Each knob of a door lock turns a tube, and this piece at the tube's inner end turns that into a straight pull on the latch; there are two in a lock, so 200,000 a year. Measured from the knob axis with the latch toward +x, it must push a slide's two shoulders, at x = 6.56 mm and from 12.3 to 16.4 mm out on either side of the axis, back by 15.2 mm within 60 degrees of turn either way, with up to 80 N, and bring the knob back to centre afterwards. The tube is 19.7 mm outside and 16.7 mm inside, with a notch 1.5 mm deep in its end over 25 degrees to each side of +x; the slide's runners leave 16.4 mm of radius in front of the shoulders and 12.3 mm behind them, the neighbours leave 1.8 mm along the axis, and at -x a locking arm 5 mm wide at the tube's bore must slide through.

A stroke of 15.2 mm in 60 degrees needs a pushing point at 15.2 / (2 sin 30°) = 15.2 mm from the axis. I place the two ear tips there, 58 degrees to either side of +x, with a 1.5 mm radius, and trim the ears at 16.1 mm so that they pass between the runners. Their common back is straight and lies on both shoulders at rest, so the returning slide squares the knob up.

The cam is a flat blank of 1.5 mm 16MnCr5, which fits the 1.8 mm space. A 12 mm radius collar surrounds the tube, and a key over 50 degrees fills the tube's notch, which sets the angle before the two are laser welded round the bore. At -x the collar is cut right through for the locking arm. The ears rub at every opening, so the welded pair is case-hardened, then zinc plated.

The model, in CadQuery:

```python
"""Spindle cam."""

import cadquery as cq
from math import asin, cos, degrees, radians, sin

THROW = 12.7  # the bolt stands at the full 1/2 inch throw of ANSI A156.2
PLAY = 0.3  # on the diameter before plating, between pressed pieces that run in each other
HUB_T = 2
HUB_D = 24
SPINDLE_T = 1.5
SPINDLE_COLLAR = 12
LOST_MOTION, TURN, EAR_AT, EAR_TIP, EAR_REACH = 2.5, 60, 58, 1.5, 16.1
DOG_W = 5
HUB_BORE = HUB_D - 2 * HUB_T
SPINDLE_D = HUB_BORE - PLAY
SPINDLE_BORE = SPINDLE_D - 2 * SPINDLE_T
STROKE = THROW + LOST_MOTION
EAR_R = STROKE / (cos(radians(EAR_AT)) - cos(radians(EAR_AT + TURN)))
EAR_X, EAR_Y = EAR_R * cos(radians(EAR_AT)), EAR_R * sin(radians(EAR_AT))


def sector(middle, half, r=2 * EAR_R):
    return [(0, 0), *((r * cos(radians(middle + a)), r * sin(radians(middle + a))) for a in (-half, 0, half))]


def spread(width, play=0.2):
    """Half the angle that a slot of this width takes of the spindle's bore."""
    return degrees(asin((width + play) / SPINDLE_BORE))


def disc(r):
    return cq.Workplane("XY").circle(r).extrude(SPINDLE_T)


def ears(collar, tip):
    """Seen along the spindle: a collar, and two ears whose straight backs lie on the retractor's shoulders."""
    back = EAR_X - tip
    plate = (
        cq.Workplane("XY")
        .moveTo(collar + 0.5, -EAR_Y - tip)
        .lineTo(collar + 0.5, EAR_Y + tip)
        .lineTo(EAR_X, EAR_Y + tip)
        .tangentArcPoint((back, EAR_Y), relative=False)
        .lineTo(back, -EAR_Y)
        .tangentArcPoint((EAR_X, -EAR_Y - tip), relative=False)
        .close()
        .extrude(SPINDLE_T)
    )
    return (
        disc(collar)
        .union(plate)
        .intersect(disc(EAR_REACH))  # they pass between the retractor's runners
        .edges("|Z")
        .filter(lambda e: abs(e.Center().x - back) < 0.01 and abs(e.Center().y) < collar)
        .fillet(1.5)
    )


CAM_KEY = 25

key = cq.Workplane("XY").polyline(sector(0, CAM_KEY, SPINDLE_COLLAR - 1.5)).close().extrude(SPINDLE_T)
dog_slot = cq.Workplane("XY").polyline(sector(180, spread(DOG_W))).close().extrude(SPINDLE_T)

result = (
    ears(SPINDLE_COLLAR, EAR_TIP)
    .cut(disc(SPINDLE_D / 2))
    .union(key)
    .cut(disc(SPINDLE_BORE / 2))
    .cut(dog_slot)
)
```
